One pivot of a mixer's drum yoke is hollow, because the drive shaft runs through it. Distances are outward from the inner face of the yoke's arm. The arm is a finished, painted box tube 30 mm thick with a 35 mm hole; a bearing block with a 35 mm bore lies from 45.5 to 90.5 mm, and a 2.3 mm plate with a 37 mm hole covers its outer face. Two 15 × 28 × 7 mm ball bearings sit inside at 1.5 to 8.5 mm and 88.5 to 95.5 mm; a 19 mm spacer on the shaft must pass the inner end. A pinion turns 3.5 mm inside the arm's face and a pulley 100.5 mm outside it. The pivot carries 1,000 N at the block and no tilting torque. We build 4,000 a year.

Two bearings in line need bores that stay true, so I finish this piece completely and bond it into the yoke instead of welding it. A 39 mm head, 2 mm thick, stops it on the inner face, and a circlip outside the arm keeps it there. With no torque to carry, the bond only has to take up 0.05 mm of play.

It is turned from S355 tube in one chucking, so journal, seat and bearing bore share one axis. The bore is 28.01 mm, a sliding fit for rings that stand still. The inner bearing rests on a lip with a 24 mm opening, which clears the spacer; a bore circlip holds the outer one.

Two more outside grooves locate the block and the plate. They leave a 2.5 mm wall. At the groove beside the yoke, 1,000 N × 37 mm on 1,700 mm³ gives 22 MPa.

The model, in FreeCAD:

```python
"""Drive trunnion. A finished bearing cartridge, set into the yoke after welding; it carries no tilting torque.

z runs outward from the head's inner end, which lies 2 mm inside the inner face of the yoke's arm.
"""

import FreeCAD as App
import Part
from FreeCAD import Vector

LIGHT_T = 2.28
EAR_X = 405
BLOCK_L = 45
TRUNNION_D, TRUNNION_PLAY, CLIP_PLAY = 35, 0.3, 0.3
YOKE_X = 329.5
YOKE_W = 30
DRIVE_HEAD, DRIVE_HEAD_T, BOND_GAP = 39, 2, 0.05  # the drive trunnion's head, and its play in the yoke
DRIVE_X = YOKE_X - YOKE_W / 2 - DRIVE_HEAD_T
PINION_X = 292
PINION_W = 19
SMALL = (15, 28, 7)
SEAT_PLAY = 0.01
SHAFT_CLIPS = {15: (1, 14.3, 1.1, 3.6, 2.2), 35: (1.5, 33, 1.6, 5.6, 3.9)}  # DIN 471
BORE_CLIPS = {28: (1.2, 29.4, 1.3, 4.8, 2.9), 62: (2, 65, 2.15, 7.3, 5.5)}  # DIN 472
SPACER_L = 5
INNER_X = PINION_X + PINION_W + SPACER_L
OUTER_X, DRIVE_END, DRIVE_LIP = 403, 414, 24


def turned(*points):
    """A half section of (radius, z), revolved about z."""
    corners = [Vector(radius, 0, z) for radius, z in points]
    section = Part.Face(Part.makePolygon(corners + corners[:1]))
    return section.revolve(Vector(0, 0, 0), Vector(0, 0, 1), 360)


JOURNAL_R = (TRUNNION_D - TRUNNION_PLAY) / 2
BLOCK_GROOVE = EAR_X - BLOCK_L - CLIP_PLAY - SHAFT_CLIPS[TRUNNION_D][2]
DRIVE_GROOVES = [x - DRIVE_X for x in (YOKE_X + YOKE_W / 2 + CLIP_PLAY, BLOCK_GROOVE, EAR_X + LIGHT_T + CLIP_PLAY)]  # the first keeps it in the yoke


def clip_grooves(places):
    _, groove, width, *_ = SHAFT_CLIPS[TRUNNION_D]
    return [corner for z in places for corner in ((JOURNAL_R, z), (groove / 2, z), (groove / 2, z + width), (JOURNAL_R, z + width))]


_, groove, width, *_ = BORE_CLIPS[SMALL[1]]
r, seat = (SMALL[1] + SEAT_PLAY) / 2, (TRUNNION_D - BOND_GAP) / 2
lip, clip, length = INNER_X - DRIVE_X, OUTER_X + SMALL[2] - DRIVE_X, DRIVE_END - DRIVE_X

result = turned(
    (DRIVE_HEAD / 2, 0), (DRIVE_HEAD / 2, DRIVE_HEAD_T), (seat, DRIVE_HEAD_T), (seat, DRIVE_GROOVES[0]), *clip_grooves(DRIVE_GROOVES)[1:],
    (JOURNAL_R, length - 0.3), (JOURNAL_R - 0.3, length), (r + 0.5, length), (r, length - 0.5), (r, clip + width), (groove / 2, clip + width),
    (groove / 2, clip), (r, clip), (r, lip), (DRIVE_LIP / 2, lip), (DRIVE_LIP / 2, 0),
)
Part.show(result)
```
